- Takes engine power from one belt pulley to another, through a fixed bearing housing on a mower.
- Datum: the inner face of the inner bearing. Distances run outward along the shaft.
- Two 6206 bearings (30 × 62 × 16 mm) occupy 0 to 16 and 130 to 146 mm.
- Driven pulley: 30 mm bore, hub from −64 to −20 mm, belt pull 1.45 kN at −39.5 mm.
- Driving pulley: 30 mm bore, hub from 193.2 to 237.2 mm, belt pull 1.8 kN at 215.2 mm.
- Loose spacers fill the gaps between hubs and bearings. Both hubs have keyways for 8 × 7 × 32 mm keys. Each is held by a large washer and an M10 bolt.
- Peak torque 66 N m at 2,928 rpm.
- Pulleys must come off with hand tools. 200 a year.

The worst bending is at the outer bearing: 1.8 kN acts 77 mm beyond its middle, which makes 139 N m. On a 30 mm shaft that is 52 MPa. C45 carries this with room for the keyseats, so one nominal diameter can serve bearings and pulleys.

I turn it from each end. Between the bearings a 36 mm collar gives both inner rings a shoulder, at 16 and 130 mm. The bearing seats are ground to 30.01 mm for a light press. The pulley ends are 29.97 mm, so the hubs slide off by hand and the bearings pass over them at assembly. The corners between seats and collar have a root radius of 0.6 mm. The outer one sits close to the worst bending, where a sharp corner would invite a fatigue crack; the radius holds the peak there to about 2.3 × 52 = 120 MPa. It clears the 1 mm corner of the bearing's inner ring.

Each end stops 1 mm inside its hub's outer face. The washer then clamps hub, spacer and inner ring against the collar, not the shaft's own end. The M10 threads are 25 mm deep.

The keyseats are 4 mm deep and centred in the hubs. At 66 N m a key carries 66 / 0.015 = 4.4 kN.

The model, in CadQuery:

```python
"""Cross shaft. z runs outward from the mower's middle; the brief's datum, the inner face of the inner bearing, is at z = 232."""

import math
import cadquery as cq

PITCH = {3: 0.5, 4: 0.7, 5: 0.8, 6: 1, 8: 1.25, 10: 1.5, 12: 1.75}
KEY_SUNK = 4
END_BOLT, END_TAP, END_DRILL = 10, 25, 31  # thread in a shaft's end
LEAD_IN, FIT = 0.5, 0.03  # chamfer of fitting ends; what a slip fit takes off the shaft
SHAFT_PRESS = 0.01
UCF_BORE = 30
UCF_RING = (2.1, 40.2)
SHAFT_D = UCF_BORE
HEAD_Y, HEAD_W, PLATE_T = 25, 810, 5  # middle, width between the side plates
HEAD_LEFT = HEAD_Y - HEAD_W / 2
HEAD_OUT = HEAD_LEFT - PLATE_T
PIVOT_OUT = 378
PIVOT_IN = 232
CROSS_BEARING = (30, 62, 16)
CROSS_COLLAR = 36
CROSS_ROOT = 0.6  # radius between seat and collar; clears the 1 mm corner of the bearing's inner ring
PULLEY_W = 44
HEAD_PULLEY_Y = HEAD_OUT - UCF_RING[1]  # inner face
CROSS_PULLEY_Y = -168
PARALLEL_KEY_B = 8  # width
PARALLEL_KEY_H = 7  # height
PARALLEL_KEY_L = 32  # length over the round ends


def half_section(steps):
    """A turned piece's half section through (diameter, z), ready to revolve about z."""
    return cq.Workplane("XZ").polyline([(d / 2, z) for d, z in steps]).close()


def end_hole(z, way, thread=END_BOLT, tapped=END_TAP, drilled=END_DRILL):
    """Half-section points of a tapped hole that goes into the face at z, from its mouth to the axis."""
    core = thread - PITCH[thread]
    return [(thread, z), (thread, z + way * tapped), (core, z + way * tapped), (core, z + way * drilled), (0, z + way * (drilled + core / 2 / math.tan(math.radians(59))))]


def keyseat(diameter, z, length=PARALLEL_KEY_L, width=PARALLEL_KEY_B, sunk=KEY_SUNK):
    """The floor of a keyseat on the +x side of a shaft along z."""
    return cq.Workplane("YZ", origin=(diameter / 2 - sunk, 0, z)).slot2D(length, width, 90)


def shaft_end(diameter, z, way):
    """Half-section points of a chamfered end at z, from the face to the round; way points into the shaft."""
    return [(diameter - 2 * LEAD_IN, z), (diameter, z + way * LEAD_IN)]


CROSS_ENDS = (-CROSS_PULLEY_Y + 1, -HEAD_PULLEY_Y + PULLEY_W - 1)
CROSS_KEYS = (-CROSS_PULLEY_Y + PULLEY_W / 2, -HEAD_PULLEY_Y + PULLEY_W / 2)
CROSS_SHOULDERS, CROSS_SEAT = (PIVOT_IN + CROSS_BEARING[2], PIVOT_OUT - CROSS_BEARING[2]), CROSS_BEARING[0] + SHAFT_PRESS

(inner, outer), (a, b), seat = CROSS_ENDS, CROSS_SHOULDERS, SHAFT_D - FIT
shaft = half_section([
    *end_hole(inner, 1)[::-1], *shaft_end(seat, inner, 1),
    (seat, PIVOT_IN), (CROSS_SEAT, PIVOT_IN),
    (CROSS_SEAT, a), (CROSS_COLLAR, a), (CROSS_COLLAR, b), (CROSS_SEAT, b),
    (CROSS_SEAT, PIVOT_OUT), (seat, PIVOT_OUT),
    *shaft_end(seat, outer, -1)[::-1], *end_hole(outer, -1),
]).revolve(360, (0, 0), (0, 1))

# the roots of the collar
reach = CROSS_COLLAR / 2 - 1
shaft = shaft.edges(
    cq.selectors.BoxSelector((-reach, -reach, a - 1), (reach, reach, b + 1), boundingbox=True)
).fillet(CROSS_ROOT)

for z in CROSS_KEYS:
    shaft = shaft.cut(keyseat(SHAFT_D, z).extrude(PARALLEL_KEY_H))

result = shaft
```
